- One half of the pistol grip by which a surgeon guides a microscope; it meets its mirror image on a flat joint.
- Datum: in the joint plane, where a clamp sleeve's axis enters the grip. "In" is along that axis, away from the clamp.
- Clamp sleeve: 21 mm across, reaching 12 mm in, half of it in each half. It carries the whole grip. A 27 mm flange on it lies against the grip's outside, and glue keeps the grip from turning on it or sliding off.
- Switch unit: face 27.8 × 19.8 mm, 17 mm deep, centred 28 mm in and 24 mm up. It faces up and inward, 49° above the level. Its cable comes through the sleeve.
- Fingers hold the part below the switch, through a drape; thumb or forefinger works the buttons.
- Load: 50 N by hand, 100 mm below the sleeve.
- Wiped with disinfectant, with no sharp edges.
- 600 a year.

A finger-shaped hollow shell, 600 times a year, is moulding work: the surface comes out smooth and closed, with nothing to finish by hand. PC-ABS is tough enough for knocks.

The joint runs through the middle of both openings. Each half therefore has only half-openings at its edge, which the mould's core forms without side slides. Walls are 2.5 mm, with 1° of draft toward the joint, and the half is 17 mm deep. The outer edge has a 3.4 mm radius.

The sleeve needs two supports, or the grip would rock on it. One is the wall itself; the other is a 2 mm rib with a half-round saddle, about 9 mm further in. The load's 5 N m gives 5 / 0.00875 = 570 N at each. Draft thins the rib to 1.5 mm at the joint, so that it is about 1.7 mm thick on the sleeve. Spread over 21 × 1.7 mm across both halves, the force gives 16 MPa of pressure, which PC-ABS bears.

A plain 27 mm rib would not hold, though. Its horns would stand free beside the sleeve, only 2.7 mm wide at the joint, and the loaded one in each half would take 285 N along 10.5 mm, or 27 N/mm. At 6 mm from the joint that is 27 × 6² / 2 = 490 N mm on a section of 1.7 × 4.7 mm: 78 MPa, where PC-ABS yields at about 50. So the rib is 30 mm wide, and a 1.8 mm web runs along the sleeve from each of its ends to the clamp's wall. That brings the stress down to about 35 MPa, and still clears the switch by 1 mm.

The halves are glued together, so no screw heads lie under the fingers.

CAD program (CadQuery, mm):

```python
"""Far grip half. The brief's datum lies at x = -46, y = 0, z = 0; "in" is -x, up is +y, and the half lies on the -z side of the joint."""

import math
import cadquery as cq

MOULD_WALL, MOULD_DRAFT = 2.5, 1

GRIP_HALF = 17
GRIP_X = -46
GRIP_PAD = cq.Plane(origin=(-74, 24, 0), xDir=(32, 28, 0), normal=(-28, 32, 0))

FINGERS = [(-96, -112), (-90, -101), (-95, -89), (-88, -77), (-94, -63), (-86, -48), (-92, -32), (-82, -19), (-90, 10)]
# a corner (x, y, r) has a radius of its own
GRIP_CORNERS = [*FINGERS, (-58, 38, 10), (-28, 36), (-32, 20), (GRIP_X, 16), (GRIP_X, -16), (-51, -28, 15), (-45, -64, 60), (-57, -121), (-69, -131)]


def grip_outline(inset, z, radius=4):
    """The edges of the grip's rounded outline at height z, moved in by inset."""
    corners = [cq.Vector(p[0], p[1], z) for p in GRIP_CORNERS]
    arcs = []
    for k, (p, here) in enumerate(zip(GRIP_CORNERS, corners)):
        r = p[2] if len(p) > 2 else radius
        back = (corners[k - 1] - here).normalized()
        ahead = (corners[(k + 1) % len(corners)] - here).normalized()
        middle = (back + ahead).normalized()
        half = back.getAngle(ahead) / 2
        leg = r / math.tan(half)
        centre = here + middle * (r / math.sin(half))
        # the corners run clockwise: outer corners get tighter, inner ones wider
        scale = (r - math.copysign(inset, back.cross(ahead).z)) / r
        points = [here + back * leg, centre - middle * r, here + ahead * leg]
        arcs.append([centre + (point - centre) * scale for point in points])
    edges = []
    for arc, following in zip(arcs, [*arcs[1:], arcs[0]]):
        edges.append(cq.Edge.makeThreePointArc(*arc))
        edges.append(cq.Edge.makeLine(arc[2], following[0]))
    return edges


def grip_body(inset=0):
    height = GRIP_HALF - inset
    joint = grip_outline(inset, 0)
    floor = grip_outline(inset + height * math.tan(math.radians(MOULD_DRAFT)), -height)
    walls = [cq.Face.makeRuledSurface(a, b) for a, b in zip(joint, floor)]
    ends = [cq.Face.makeFromWires(cq.Wire.assembleEdges(edges)) for edges in (joint, floor)]
    solid = cq.Solid.makeSolid(cq.Shell.makeShell([*walls, *ends]))
    return cq.Workplane(obj=solid).faces("<Z").edges().fillet(3.4 - inset)


def grip_windows():
    """The openings for the clamp and for the switch."""
    clamp = cq.Workplane("YZ", origin=(GRIP_X - 13, 0, 0)).circle(21.1 / 2).extrude(15)
    profile = (
        cq.Sketch()
        .polygon([(-14.6, -1), (14.6, -1), (14, 10), (-14, 10), (-14.6, -1)])
        .vertices(">Y")
        .fillet(3)
    )
    switch = cq.Workplane(GRIP_PAD).workplane(offset=-4).placeSketch(profile).extrude(6)
    return clamp, switch


def make_far_grip_half():
    height = GRIP_HALF - MOULD_WALL
    inside = cq.Workplane("XY", origin=(0, 0, -height))
    # a saddle for the clamp
    saddle = inside.center(GRIP_X - 10, 0).rect(2, 30).extrude(height, taper=MOULD_DRAFT)
    # webs that brace the saddle's horns to the clamp's wall
    webs = (
        cq.Workplane("XY", origin=(0, 0, -height))
        .pushPoints([(GRIP_X - 5.5, -14.1), (GRIP_X - 5.5, 14.1)])
        .rect(9, 1.8)
        .extrude(height, taper=MOULD_DRAFT)
    )
    half = grip_body().cut(grip_body(MOULD_WALL)).union(saddle).union(webs)
    for window in grip_windows():
        half = half.cut(window)
    return half


result = make_far_grip_half()
```
